One knob sets both temperature and speed on a laboratory stirrer: the user turns it to change a value and pushes it to select. Hands are often gloved and wet. Heights are in mm from the panel's film, along the shaft.

- Encoder shaft: Ø6, with a flat 1.5 from its axis between heights 3.5 and 10.5, where the shaft ends.
- Turning takes 18 N mm at each detent. Pushing takes 4.5 N and moves the knob 0.5 towards the film.
- A fixed collar, Ø10.6 and 2.5 high, surrounds the shaft and must stay untouched.
- A pale cap, Ø33.2 × 1.2, sits in the top and must finish flush.
- The nearest panel edge is 25 from the shaft's axis.
- The knob goes on from the front and must not rattle.
- It is wiped with 70% ethanol.
- Make 8,000 a year.

At Ø36, a detent of 18 N mm needs only 18 / 18 = 1 N at the rim, which a wet glove can give. 

The knob is injection moulded in black ABS. It is hollow, with a skirt of 1.9 mm and a 2 mm web under the cap, because a solid Ø36 block would sink as it cooled.

A central hub takes the shaft in a blind, flatted bore of Ø6.1. Five small ribs in the bore, three on the round and two on the flat, each reach 0.1 mm into the shaft's space. They crush as the knob goes on and take up the play without a screw. They start thinner at the mouth, so the shaft enters easily.

The skirt ends 1.3 mm above the film and the hub at 4 mm. Fully pushed, they still clear the film by 0.8 mm and the collar by 1 mm.

A recess 1.2 mm deep sets the cap flush.

The model, in build123d:

```python
"""Knob."""

from math import cos, radians, sin
from build123d import *

KNOB_D = 36
KNOB_W = 1.3
KNOB_TOP = 14.5
CAP_D = 33.2
CAP_T = 1.2
SHAFT_D = 6
SHAFT_FLAT = 1.5
ENCODER_TOP = 10.5


def polar(r, *angles):
    return [(r * cos(radians(a)), r * sin(radians(a))) for a in angles]


def turned(*points):
    with BuildPart() as piece:
        with BuildSketch(Plane.XZ):
            Polygon(*points, align=None)
        revolve(axis=Axis.Z)
    return piece.part


def flatted(d, flat):
    with BuildSketch() as section:
        Circle(d / 2)
        with Locations((flat, 0)):
            Rectangle(d, d, align=(Align.MIN, Align.CENTER), mode=Mode.SUBTRACT)
    return section.sketch


r, seat = KNOB_D / 2, KNOB_TOP - CAP_T
with BuildPart() as knob:
    add(turned((r, KNOB_W), (r - 0.5, KNOB_TOP), (CAP_D / 2 + 0.2, KNOB_TOP), (CAP_D / 2 + 0.15, seat), (0, seat), (0, 4), (4.6, 4), (4.8, seat - 2),
               (r - 2.3, seat - 2), (r - 1.9, KNOB_W)))
    fillet(knob.edges().filter_by_position(Axis.Z, seat - 2.1, seat - 1.9).filter_by(GeomType.CIRCLE), 0.5)
    fillet(knob.edges().group_by(Axis.Z)[-1].sort_by(SortBy.RADIUS)[-1], 0.4)
    extrude(Plane.XY.offset(ENCODER_TOP) * flatted(SHAFT_D + 0.1, SHAFT_FLAT + 0.05), -ENCODER_TOP, mode=Mode.SUBTRACT)
    rib = turned((0, 4), (0.25, 4), (0.5, 5), (0.5, ENCODER_TOP), (0, ENCODER_TOP))
    with Locations(*polar(SHAFT_D / 2 + 0.4, 110, 180, 250), *[(SHAFT_FLAT + 0.4, y) for y in (-1.6, 1.6)]):  # crush ribs, 0.2 tight across the shaft
        add(rib)

result = knob.part
```
